Fingers must be kept off a small switch cam and the shaft end that carries it, at the rear of an indexer's gear reducer. Both turn at 58 rpm. The guard has to come off for setting the cam, with the switch left in place.

Datum: the shaft axis, on the reducer cover's flat rear face.

- Cam: 26 mm radius at most. The shaft ends 28.5 mm out from the face.
- Cover: two M6 threads 41 mm to the right, 16 mm above and below the axis. The recess of a cover screw begins 56.5 mm to the right.
- Switch plate: 6 mm thick, on the cover, from 22 mm leftward.
- Switch: its body begins 55 mm to the left, spans 35 mm below to 20 mm above the axis, and reaches 31.4 mm out. Its plunger points at the cam.
- A box lies 32 mm below the axis; a screw head on the plate begins 31 mm above it.

Indoors, two shifts; 300 a year.

The switch already stands on the left, so the guard is a hood with that end open. It stops 2 mm short of the switch's body, which fills most of the opening. A strip 8 mm high stays free above the body, with the cam 27 mm further in.

I laser cut it from 1.5 mm DC01 and make four folds, which needs no welding and no tooling of its own at 300 a year. It is tumbled and painted.

The hood is 59 mm high outside. That leaves 2 mm round the cam, 2.5 mm to the box below and 1.5 mm to the screw head above. Its lid clears the shaft end by 4 mm.

One foot on the right takes both M6 screws, so the guard comes off without touching the switch. The foot ends at 51 mm, short of the cover's own screws. The side walls stop 1 mm above the cover and step up over the switch plate, so only the foot bears. The sheet is cut away where two folds would meet, which leaves slots about 4 mm wide.

CAD program (CadQuery, mm):

```python
"""Trip guard. z = 0 is the outside of the lid, and z runs inward to the reducer cover's face at z = 34; the switch fills most of the open end."""

import cadquery as cq

BLEND = 3
CLEAR = {4: 4.5, 6: 6.6, 8: 9, 12: 13.5}
PLATE_T = 6
GUARD_T, GUARD_HALF, GUARD_H, GUARD_X = 1.5, 29.5, 34, (-53, 51)  # over the trip cam and the shaft's end
GUARD_NOTCH_X, GUARD_GAP, GUARD_CORNER = -20, 1, 2  # the side walls step over the plate
GUARD_SCREWS = [(41, -16), (41, 16)]


def folded(plane, points, length, outer, inner):
    """A sheet from its section, with the outer and inner edges of its bends rounded."""
    sheet = cq.Workplane(plane).polyline(points).close().extrude(length, both=True)
    for corners, radius in ((outer, 2 * GUARD_T), (inner, GUARD_T)):
        first, second = [cq.selectors.NearestToPointSelector(p) for p in corners]
        sheet = sheet.edges(first + second).fillet(radius)
    return sheet


def guard_wall():
    low, high = GUARD_H - PLATE_T - GUARD_GAP, GUARD_H - GUARD_GAP
    return (
        cq.Workplane("XZ")
        .polyline([
            (GUARD_X[0], 0),
            (relieved, 0),
            (relieved, high),
            (GUARD_NOTCH_X, high),
            (GUARD_NOTCH_X, low),
            (GUARD_X[0], low),
        ])
        .close()
        .extrude(GUARD_HALF, both=True)
        .edges("|Y and (not <Z)")
        .fillet(GUARD_CORNER)
    )


inside, relieved = GUARD_HALF - GUARD_T, GUARD_HALF - 3 * GUARD_T

guard = folded(
    "XZ",
    [
        (GUARD_X[0], 0),
        (GUARD_HALF, 0),
        (GUARD_HALF, GUARD_H - GUARD_T),
        (GUARD_X[1], GUARD_H - GUARD_T),
        (GUARD_X[1], GUARD_H),
        (inside, GUARD_H),
        (inside, GUARD_T),
        (GUARD_X[0], GUARD_T),
    ],
    relieved,
    outer=[(GUARD_HALF, 0, 0), (inside, 0, GUARD_H)],
    inner=[(inside, 0, GUARD_T), (GUARD_HALF, 0, GUARD_H - GUARD_T)],
)
guard = guard.edges("|Z and >X").fillet(2 * BLEND)

# side walls
sides = folded(
    "YZ",
    [
        (-GUARD_HALF, GUARD_H),
        (-GUARD_HALF, 0),
        (GUARD_HALF, 0),
        (GUARD_HALF, GUARD_H),
        (inside, GUARD_H),
        (inside, GUARD_T),
        (-inside, GUARD_T),
        (-inside, GUARD_H),
    ],
    -GUARD_X[0],
    outer=[(0, -GUARD_HALF, 0), (0, GUARD_HALF, 0)],
    inner=[(0, -inside, GUARD_T), (0, inside, GUARD_T)],
).intersect(guard_wall())

holes = (
    cq.Workplane("XY", origin=(0, 0, GUARD_H))
    .pushPoints(GUARD_SCREWS)
    .circle(CLEAR[6] / 2)
    .extrude(-GUARD_T)
)

result = guard.union(sides).cut(holes)
```
